- Datum: z = 0 is the output face of a robot's last reducer.
- The user's tools bolt to this part. Tools are changed often.
- Tool side: ISO 9409-1-50-4-M6 with its face at z = 16. Four M6 on a 50 mm circle, 63 mm boss 6 mm high, 31.5 mm recess, 6 mm pin hole.
- Reducer side: 64 mm pilot, eight M3 threads on a 54 mm circle, 3 mm dowel at radius 27. An O-ring of 26 mm bore and 1.5 mm cord must seal this face.
- The wrist housing ends at z = -3 and is 95 mm across; the outside should run on from it.
- Tool cables come through the middle in a sleeve of 15 mm bore. Its collar, 36.8 mm across, lies flush in the reducer's output face, and the O-ring bears on it.
- Loads: 6 kg with its centre 100 mm off the tool face; 44 N m peak about the axis.
- 400 a year. Light weight counts here.

Two bolt patterns share almost the same circle, four M6 at radius 25 and eight M3 at radius 27. I turn the M3 ring by 22.5°, so that each M6 thread falls midway between two M3 screws and about 4 mm of metal stays between thread and head. The M3 heads are sunk from the tool side and leave 5 mm under them. At 2 kN each the eight screws hold 8 x 2,000 x 0.15 x 0.027 = 65 N m by friction, against 44.

The tool threads see constant use, so the flange is 7075-T6, and the M6 threads run its full 16 mm.

It is turned, with the pilot and tool faces kept true to each other. A ring groove in the back, 10 mm deep, takes out about 84 g where it burdens every joint. A second groove, 1.2 mm deep, squeezes the O-ring by 0.3 mm. The middle is open at 20 mm for the cables.

The part in build123d (millimetres):

```python
"""Tool flange."""

import math
from collections import namedtuple
from build123d import *

FLANGE_X = 100
LEAD_IN = 0.5
PILOT_DEPTH = 2.5
PITCH = {3: 0.5, 4: 0.7, 5: 0.8, 6: 1, 8: 1.25, 10: 1, 12: 1.75}
CLEARANCE = {3: 3.4, 4: 4.5, 5: 5.5, 6: 6.6, 8: 9, 12: 13.5}
WRIST_R = 47.5
J6_SEAT = 59
TOOL_CIRCLE, TOOL_BOSS, TOOL_RECESS, TOOL_PILOT, TOOL_PIN = 50, 63, 31.5, 6, 6
FLANGE_HOLLOW, FLANGE_GLAND = (33.5, 45.5, 7.5), (12.5, 15, 1.2)  # ring grooves in the flange's back: radii, and depth from z = 0
Reducer = namedtuple("Reducer", "name size ratio od flange out_d height pilot_d pilot shaft_d bore circle out_circle screw count web end_screw grams")
R17 = Reducer("17", 17, 50, 80, 14, 64, 25, 64, 6, 25, 19, 74, 54, 3, 8, 5, None, 850)


def polar(radius, degrees):
    return radius * math.cos(math.radians(degrees)), radius * math.sin(math.radians(degrees))


def ring(circle, count, start=0):
    """Points on a bolt circle."""
    return [polar(circle / 2, start + 360 * k / count) for k in range(count)]


def level(z, way=1, x=0, y=0):
    """A plane across z, looking up or down."""
    return Plane((x, y, z), x_dir=(1, 0, 0), z_dir=(0, 0, way))


def polygon(*points):
    return Face(Wire.make_polygon(points))


def turned(plane, *profile):
    """A profile of (radius, height) points, revolved about the plane's normal."""
    return Solid.revolve(plane * (Plane.XZ * polygon(*profile)), 360, Axis(plane.origin, plane.z_dir))


def half_section(*profile):
    """A half section of (radius, height) points, ready to revolve about z."""
    return Plane.XZ * polygon(*profile)


Holes = namedtuple("Holes", "plane points d depth kind through", defaults=[False])


def core_depth(holes):
    return holes.depth + 3 * PITCH[holes.d]


def drill(*patterns):
    """Cuts patterns of holes from the piece that is being built."""
    for h in patterns:
        r = h.d / 2
        mouth = [(r + LEAD_IN, 0), (r, -LEAD_IN)] if h.kind == "seat" else [(r, 0)]
        floor = [(0, -h.depth)]
        if h.kind == "tap" and not h.through:
            core = (h.d - PITCH[h.d]) / 2
            floor = [(core, -h.depth), (core, -core_depth(h)), (0, -core_depth(h) - core * math.tan(math.radians(20)))]
        cutter = turned(Plane.XY, (0, 0), *mouth, (r, -h.depth), *floor)
        add([h.plane.location * Pos(*p) * cutter for p in h.points], mode=Mode.SUBTRACT, clean=False)


FLANGE_T = FLANGE_X - J6_SEAT - R17.height
FLANGE_HOLES = {"output screws": Holes(level(FLANGE_T), ring(R17.out_circle, R17.count, 22.5), CLEARANCE[3], FLANGE_T, "drill", True),
                "screw heads": Holes(level(FLANGE_T), ring(R17.out_circle, R17.count, 22.5), 6, FLANGE_T - R17.web, "sink"),
                "output dowel": Holes(level(FLANGE_T), [(-R17.out_circle / 2, 0)], R17.screw + 0.1, FLANGE_T, "drill", True),
                "tool screws": Holes(level(FLANGE_T), ring(TOOL_CIRCLE, 4, 45), 6, FLANGE_T, "tap", True),
                "tool pin": Holes(level(FLANGE_T), [(TOOL_CIRCLE / 2, 0)], TOOL_PIN, FLANGE_T, "ream", True)}


def lathe_section(outside, bore):
    return half_section(*outside, *(bore[::-1] or [(0, outside[-1][1]), (0, outside[0][1])]))


def flange_profile():
    rim, boss, recess, pilot, bore, step = WRIST_R, (TOOL_BOSS - 0.02) / 2, TOOL_RECESS / 2, R17.out_d / 2, R17.bore / 2 + 0.5, FLANGE_T - TOOL_PILOT
    return ([(rim - 0.5, -PILOT_DEPTH), (rim, 0.5 - PILOT_DEPTH), (rim, step - 1), (rim - 1, step), (boss, step), (boss, FLANGE_T - 0.5), (boss - 0.5, FLANGE_T)],
            [(pilot + 0.5, -PILOT_DEPTH), (pilot, 0.5 - PILOT_DEPTH), (pilot, 0), (bore, 0), (bore, step), (recess, step), (recess, FLANGE_T - 0.5), (recess + 0.5, FLANGE_T)])


with BuildPart() as p:
    revolve(lathe_section(*flange_profile()), Axis.Z)
    for inner, outer, depth in (FLANGE_HOLLOW, FLANGE_GLAND):
        revolve(half_section((inner, -PILOT_DEPTH), (outer, -PILOT_DEPTH), (outer, depth), (inner, depth)), Axis.Z, mode=Mode.SUBTRACT)
    drill(*FLANGE_HOLES.values())

result = p.part
```
